In a short circuit the current in a transformer's outer coil rises to 25 times its normal 9.55 A for up to 2 s, and its turns are pushed outwards. The wire takes most of that pull itself. Your part has to keep the outermost turns in place, above all on the flat sides, where wire has no curve to help it.

The coil's outside is 274 x 316 mm with corners of 117 mm radius, and the winding is 420 mm high. A board barrier stands 140.5 mm from the coil's axis, on the side of the next coil. Three pieces go on each coil, nine on a transformer, 3,600 a year.

The coil is at 11 kV, links alternating flux of 7.2 V a turn, is dried in an oven and cooled by oil on its outside.

At 11 kV, and with 7.2 V induced in every closed loop, the hoop cannot be metal. I use resin-bonded glass tape, wound tightly over the coil's last layer; it cures in the drying oven.

The barrier leaves 3.5 mm beside the coil. A build of 1 mm takes little of it, and oil still passes between band and barrier.

Each band is 50 mm wide. Three of them cover 150 of the winding's 420 mm, so many turns are gripped directly while most of the outside stays open to the oil. The band follows the coil's outline exactly, flat sides included, so it starts without slack. But a taut band presses inwards only where it is curved. On the flat sides one so thin hardly holds the turns until they have bowed it outwards, and between the bands nothing lies over them, so there the outermost turns can still move. The bands alone therefore miss the need on the flat sides. The coil's layers must also be wound with resin-dotted paper between them, which bonds the outermost turns to those beneath in the same oven.

How well this bond holds the flat sides, and how much the bands add there, is not calculated; a short-circuit test has to show it.

The model, in FreeCAD:

```python
"""Coil band."""

import FreeCAD as App
import Part
from FreeCAD import Vector

LIMB_PITCH = 284
COIL_CORNER_X, COIL_CORNER_Y = 20, 36
HV_OUTER_R = (103, 117)
COIL_BAND_W = 50
COIL_BAND_T = 1
LEAD_NOTCH_W = 66
BAR_T = 5


def coil_line(radius, bars):
    """A coil's outline, longer at the back by the lead bars that lie inside it."""
    x = COIL_CORNER_X
    front = -COIL_CORNER_Y
    back = COIL_CORNER_Y + bars * BAR_T
    up = Vector(0, 0, 1)
    edges = [
        Part.makeLine(Vector(x + radius, front, 0), Vector(x + radius, back, 0)),
        Part.makeCircle(radius, Vector(x, back, 0), up, 0, 90),
        Part.makeLine(Vector(x, back + radius, 0), Vector(-x, back + radius, 0)),
        Part.makeCircle(radius, Vector(-x, back, 0), up, 90, 180),
        Part.makeLine(Vector(-x - radius, back, 0), Vector(-x - radius, front, 0)),
        Part.makeCircle(radius, Vector(-x, front, 0), up, 180, 270),
        Part.makeLine(Vector(-x, front - radius, 0), Vector(x, front - radius, 0)),
        Part.makeCircle(radius, Vector(x, front, 0), up, 270, 360),
    ]
    return Part.Face(Part.Wire(edges))


radii = (HV_OUTER_R[1], HV_OUTER_R[1] + COIL_BAND_T)
bars = 2
height = COIL_BAND_W
notched = False

layer = coil_line(radii[1], bars).extrude(Vector(0, 0, height))
layer = layer.cut(coil_line(radii[0], bars).extrude(Vector(0, 0, height)))
if notched:  # the leads come up at the front
    corner = Vector(-LEAD_NOTCH_W / 2, -COIL_CORNER_Y - radii[0] - 2 - LIMB_PITCH, 0)
    layer = layer.cut(Part.makeBox(LEAD_NOTCH_W, LIMB_PITCH, height, corner))

result = layer
Part.show(result)
```
